A camp griddle drips grease into a cup that hangs in a recess at the rear of its case. This part closes the recess toward the burners. Datum: case middle, top of floor; x right, y rear, z up, in mm.

- Side wings: their burner-side faces run at 45° from x ±84.3, y 189.3 to x ±63, y 168. Each has 5.5 mm holes at x ±66.6, z 16.2 and 57.2.
- The floor is cut away behind y 168 between x ±85; only beyond that does it curve up, behind y 169 with a 20 mm radius.
- A cup tunnel, 80.6 wide and 41.9 high, ends at y 166.6; the cup slides in from behind.
- The cup hangs by a 37 mm wide hook at z 62.2.
- A strip that locks the cup pivots on a 3.5 mm rivet at x 0, z 49.2.
- A flame guard fastens in front at x ±53, z 65.2.
- The griddle's foot (x 32 to 51, rear face y 178, underside z 73.7) brings up to 30 N and must not slide back.
- Grease, damp, heat. 50,000 a year.

Nearly everything here is a hole or a fold in one plane, so I make it from one 0.8 mm DC01 sheet in a progressive die and powder coat it. The wall stands at y 167. Its ends fold back 45° into 12 mm flanges that lap the wings from the burner side, with 4.5 mm holes for M4 screws. The flanges start 3 mm above the floor to clear the edge where it is cut away.

An opening 81.6 mm wide and 42.4 high lets the cup into its tunnel. The notch for the hook is 44 mm wide, which leaves 3.5 mm a side to find it by feel. Between the two remains a band nearly 20 mm high for the lock's rivet.

The griddle's foot stands behind the wall, so a 21 mm wide tongue bends rearward as a shelf at z 73.7 and then up as a stop, 0.8 mm behind the foot. The guard's holes are 5.5 mm, to take up the scatter of folded parts.

The model, in CadQuery:

```python
"""Cup wall. The back of the recess where the cup hangs under the spout; its flanges lap the wings from inside."""

from math import cos, radians, sin, tan
import cadquery as cq

SIDES = (-1, 1)
T = 0.8
DEPTH = 380
BASE_Z = 18
LEDGE_Z = 92.5
FLOOR_Z = BASE_Z + T
CLEAR = 4.5
WIDE = 5.5
GRIDDLE_L = 356
SPOUT_W = 60
TAIL_D = 3.5
TAIL_HOLE = TAIL_D + 0.2
CUP_WALL_Y, CUP_WALL_TOP, NOTCH_W, WING_ANGLE, WING_LAP = 167, 90, 168, 45, 12
WING_L = ((DEPTH - T) / 2 - CUP_WALL_Y) / sin(radians(WING_ANGLE)) - T / tan(radians(WING_ANGLE))  # from its fold to the cup wall's
WING_SCREWS = [(6.5 - WING_L, z) for z in (35, 76)]
GUARD_SCREW_X = 53
GUARD_SCREW_Z = 84
HANGER_W = 40
HANGER_Z = 81
COMPARTMENT, CUP_LOCK_Z = (80.6, 120, 41.9), 68


def bend(body, corners):
    """Round the folds of a sheet, given the middle of each sharp edge and its radius."""
    for point, radius in corners:
        body = body.edges(cq.selectors.NearestToPointSelector(point)).fillet(radius)
    return body


def rounded_cutter(x, z, width, height, depth, radius):
    """A rounded rectangle through the cup wall."""
    return (
        cq.Workplane("XY", origin=(x, CUP_WALL_Y, z))
        .box(width, depth, height)
        .edges("|Y")
        .fillet(radius)
    )


# the middle of the flange's sheet, with X along it, Y up and Z into the case
c, s = cos(radians(WING_ANGLE)), sin(radians(WING_ANGLE))
plane = cq.Plane(
    origin=(NOTCH_W / 2 + T * s, (DEPTH - T) / 2 - T * c, -FLOOR_Z),
    xDir=(c, s, 0),
    normal=(s, -c, 0),
)
fold = plane.toWorldCoords((-WING_L, 0, 0))
end_in, end_out = (plane.toWorldCoords((WING_LAP - WING_L, 0, z)) for z in (-T / 2, T / 2))
height = LEDGE_Z - FLOOR_Z
wall_h = CUP_WALL_TOP - FLOOR_Z
front, back = CUP_WALL_Y - T / 2, CUP_WALL_Y + T / 2
miter = T / 2 * tan(radians(WING_ANGLE / 2))

wall = (
    cq.Workplane("XY")
    .polyline([
        (0, front),
        (fold.x + miter, front),
        (end_out.x, end_out.y),
        (end_in.x, end_in.y),
        (fold.x - miter, back),
        (0, back),
    ])
    .close()
    .extrude(wall_h)
)
wall = bend(wall, [
    ((fold.x - miter, back, wall_h / 2), T),
    ((fold.x + miter, front, wall_h / 2), 2 * T),
])
# the flange clears the edge where the floor is cut away
wall = wall.cut(rounded_cutter(fold.x + WING_LAP - 2, 0, 2 * WING_LAP, 6, 2 * WING_LAP, 1))
wall = wall.faces(">X").edges("not |Z").fillet(3)
wall = wall.cut(
    cq.Workplane(plane).workplane(offset=-T).pushPoints(WING_SCREWS).circle(CLEAR / 2).extrude(2 * T)
)
wall = wall.mirror("YZ", union=True)

# shelf and rear stop for the griddle's right foot
stop = GRIDDLE_L / 2 + 1.5 * T
shelf_w = 21
shelf = (
    cq.Workplane("YZ", origin=(SPOUT_W / 2, 0, 0))
    .polyline([
        (front, height - 5),
        (front, height),
        (stop - T / 2, height),
        (stop - T / 2, height + 5.5),
        (stop + T / 2, height + 5.5),
        (stop + T / 2, height - T),
        (back, height - T),
        (back, height - 5),
    ])
    .close()
    .extrude(shelf_w)
)
shelf_x = (SPOUT_W + shelf_w) / 2
shelf = bend(shelf, [
    ((shelf_x, back, height - T), T),
    ((shelf_x, front, height), 2 * T),
    ((shelf_x, stop - T / 2, height), T),
    ((shelf_x, stop + T / 2, height - T), 2 * T),
])
wall = wall.union(shelf)

wall = wall.cut(rounded_cutter(0, 0, COMPARTMENT[0] + 1, 2 * COMPARTMENT[2] + 1, 2 * T, 1))
# takes the cup's hanger
wall = wall.cut(rounded_cutter(0, height, HANGER_W + 4, 2 * (LEDGE_Z - HANGER_Z), 2 * T, 2))
holes = cq.Workplane("XZ", origin=(0, CUP_WALL_Y + T, 0))
wall = wall.cut(holes.center(0, CUP_LOCK_Z - FLOOR_Z).circle(TAIL_HOLE / 2).extrude(2 * T))
wall = wall.cut(
    holes.pushPoints([(side * GUARD_SCREW_X, GUARD_SCREW_Z - FLOOR_Z) for side in SIDES])
    .circle(WIDE / 2)
    .extrude(2 * T)
)

result = wall
```
